Cables run down a carport roof inside each roof section, beside a steel side beam. They need a support over about 0.9 m, so that they don't sag onto the bolts below.

Take the inner face of the beam's upright wall and the section's underside as datums. The cables come through a 32 mm hole in the cross beam, centred 34 mm from the wall and 80 mm up. At most there is a bundle 15 mm across, made of four solar cables, and one 7 mm lamp cable, which must stay apart. Bolt ends reach 38 mm up. The space between the cross beams is 1390 mm long.

The load is only the cables' weight. The place is damp and hard to reach later, and the support must last 25 years. We need 900 a year.

A steel angle does this. I take 80 × 30 × 3 mm in S235, 900 mm long. That isn't a standard rolled size, so it is cut from 3 mm sheet, holes included, and folded once. The program draws the corner sharp; an inside radius of 3 mm there stays well clear of the cables. The edge of its wide leg is welded to the beam's wall, and the 30 mm leg stands up at the far side, so the cables lie in a trough with the wall as its other side. Its underside is 62 mm up, 24 mm above the bolt ends. That puts its floor at 65 mm, within 1 mm of the lower edge of the cables' hole. It is welded before galvanising, so zinc covers the seam as well.

Cable ties keep the two lines apart. At each end, 25 mm from the cut, are three 6 mm holes at 12, 30 and 48 mm from the wall. A tie through the first two holds one line, and a tie through the last two holds the other. The 18 mm between holes takes the 15 mm bundle. The lines then lie 21 and 39 mm from the wall, on either side of the middle of the hole that the cables come from.

CAD program (FreeCAD, mm):

```python
"""Side tray.

x = 0 is the middle of its length. y = 0 is the standing leg's outer face, and the beam's wall is at y = 80.
z = 0 is the tray's underside, 62 above the roof section's underside.
"""

import FreeCAD as App
import Part
from FreeCAD import Vector

TRAY_W = 80
TRAY_H = 30
TRAY_T = 3
SIDE_TRAY_L = 900
LANES_OUT = 30
LANE_PITCH = 18
SIDE_TIE_X = 425
TRAY_HOLE_D = 6

length = SIDE_TRAY_L
tie_x = SIDE_TIE_X

holes = [(s * tie_x, TRAY_W - LANES_OUT + k * LANE_PITCH) for s in (-1, 1) for k in (-1, 0, 1)]

corners = [(0, 0), (TRAY_W, 0), (TRAY_W, TRAY_T), (TRAY_T, TRAY_T), (TRAY_T, TRAY_H), (0, TRAY_H)]
outline = Part.makePolygon([Vector(-length / 2, y, z) for y, z in corners + corners[:1]])
angle = Part.Face(outline).extrude(Vector(length, 0, 0))

drills = [Part.makeCylinder(TRAY_HOLE_D / 2, TRAY_T + 2, Vector(x, y, -1)) for x, y in holes]
angle = angle.cut(drills)

result = angle
Part.show(result)
```
